Between the upright back and the flat top of an engine hood lies a slanted opening that needs a panel. Measured up the slant from its lower edge, the opening is 870 mm wide at 0, 950 mm at 91, still 950 mm at 143, and 730 mm at its upper edge, at 239 mm. From 0 to 91 mm its sides are curved, as they follow the hood's upright corners, which are rounded to a radius of 40 mm. The hood's 2 mm sheet edges surround it. Hot air from an air-cooled engine rises here and needs at least 250 cm² to escape. A lifting pull stands in front of the middle of the lower edge, 46 mm to each side. The hood is opened daily and washed. 120 are built a year.

Hot air gathers under this panel, so vents fill its middle, 533 mm across and 155 mm up the slant. It is a flat blank of DC01, 2 mm thick and laser cut, with no bends. It lies on the outside of the surrounding sheet edges, where it can be welded without fitting it into a gap.

The vents are 32 round-ended slots, 11 mm high and mostly 97 mm long, in rows 24 mm apart. Together they open about 313 cm². Webs of 12 mm between columns and 13 mm between rows keep the sheet in one stiff piece.

The lowest slot of the middle column is left out, as it would blow hot air at the hand on the pull. The outer columns' slots shorten toward the top. Above the last row 62 mm of sheet stays whole along the upper edge.

The part in FreeCAD (millimetres):

```python
"""Hood slope. Drawn on the slope's plane; the outer slots shorten toward the top."""

import FreeCAD as App
import Part
from FreeCAD import Vector
from math import atan2, degrees, sin, tan

SIDES = (1, -1)  # right, left
BODY_HALF = 475
BODY_REAR = -305
CORNER_R = 40
SPLIT_Z = 920
KNEE_Z = 1140
SHOULDER_Z = 1268
TOP_Z = 1355
TOP_HALF = 365
TOP_REAR = -200
SKIN_T = 2
SKIN_R = 3
HOOD_FRONT = 219
REAR_SLOT, REAR_SLOT_PITCH, REAR_ROW_PITCH = 97, 109, 24


def outline(*corners):
    """A flat shape through (u, v) or (u, v, radius) corners."""
    points = [Vector(c[0], c[1], 0) for c in corners]
    arcs, ends = [], []
    for i, corner in enumerate(corners):
        p = points[i]
        radius = corner[2] if len(corner) > 2 else 0
        if not radius:
            arcs.append(None)
            ends.append((p, p))
            continue
        before = (points[i - 1] - p).normalize()
        after = (points[(i + 1) % len(points)] - p).normalize()
        half = before.getAngle(after) / 2
        first = p + before * (radius / tan(half))
        last = p + after * (radius / tan(half))
        middle = p + (before + after).normalize() * (radius / sin(half) - radius)
        arcs.append(Part.Arc(first, middle, last).toShape())
        ends.append((first, last))
    edges = []
    for i, arc in enumerate(arcs):
        if arc:
            edges.append(arc)
        edges.append(Part.LineSegment(ends[i][1], ends[(i + 1) % len(ends)][0]).toShape())
    return Part.Face(Part.Wire(edges))


def slots(places, height):
    """Round-ended slots, each (u, v, length)."""
    faces = []
    r = height / 2
    for u, v, length in places:
        h = length / 2 - r
        faces.append(Part.Face(Part.Wire([
            Part.LineSegment(Vector(u - h, v - r, 0), Vector(u + h, v - r, 0)).toShape(),
            Part.Arc(Vector(u + h, v - r, 0), Vector(u + h + r, v, 0), Vector(u + h, v + r, 0)).toShape(),
            Part.LineSegment(Vector(u + h, v + r, 0), Vector(u - h, v + r, 0)).toShape(),
            Part.Arc(Vector(u - h, v + r, 0), Vector(u - h - r, v, 0), Vector(u - h, v - r, 0)).toShape(),
        ])))
    return faces


BODY_SECTION = [(BODY_HALF, SPLIT_Z), (BODY_HALF, SHOULDER_Z), (TOP_HALF, TOP_Z), (-TOP_HALF, TOP_Z), (-BODY_HALF, SHOULDER_Z), (-BODY_HALF, SPLIT_Z)]
SLOPE = App.Placement(
    Vector(0, BODY_REAR, KNEE_Z),
    App.Rotation(Vector(1, 0, 0), degrees(atan2(TOP_Z - KNEE_Z, TOP_REAR - BODY_REAR))),
)


def hood_skin():
    """The hood's outside as one solid; its panels are taken from the faces."""
    section = outline(*[(*c, 0 if c[1] == SPLIT_Z else SKIN_R + SKIN_T) for c in BODY_SECTION])
    section.Placement = App.Placement(Vector(0, HOOD_FRONT, 0), App.Rotation(Vector(1, 0, 0), 90))
    plan = outline((-BODY_HALF, BODY_REAR, CORNER_R), (BODY_HALF, BODY_REAR, CORNER_R), (BODY_HALF, HOOD_FRONT), (-BODY_HALF, HOOD_FRONT))
    plan.translate(Vector(0, 0, SPLIT_Z))
    body = section.extrude(Vector(0, BODY_REAR - HOOD_FRONT, 0))
    body = body.common(plan.extrude(Vector(0, 0, TOP_Z - SPLIT_Z)))
    above = Part.makeBox(2 * BODY_HALF + 100, 400, 300, Vector(-BODY_HALF - 50, -50, 0))
    above.Placement = SLOPE
    return body.cut(above)


def hood_faces(wanted):
    return [f for f in hood_skin().Faces if wanted(f.CenterOfMass, f.normalAt(0, 0))]


outer = (REAR_SLOT, REAR_SLOT, REAR_SLOT, REAR_SLOT, 68, 34)
start = 2 * REAR_SLOT_PITCH - REAR_SLOT / 2
vent = [(k * REAR_SLOT_PITCH, 28 + row * REAR_ROW_PITCH, REAR_SLOT) for k in (-1, 0, 1) for row in range(7) if k or row]
vent += [(s * (start + length / 2), 28 + row * REAR_ROW_PITCH, length) for s in SIDES for row, length in enumerate(outer)]

slope_normal = SLOPE.Rotation.multVec(Vector(0, 0, 1))
panel = hood_faces(lambda at, normal: normal.dot(slope_normal) > 0.99)[0]
part = panel.transformed(SLOPE.inverse().toMatrix()).extrude(Vector(0, 0, SKIN_T))
part = part.cut([slot.extrude(Vector(0, 0, SKIN_T)) for slot in slots(vent, 11)])

result = part
Part.show(result)
```
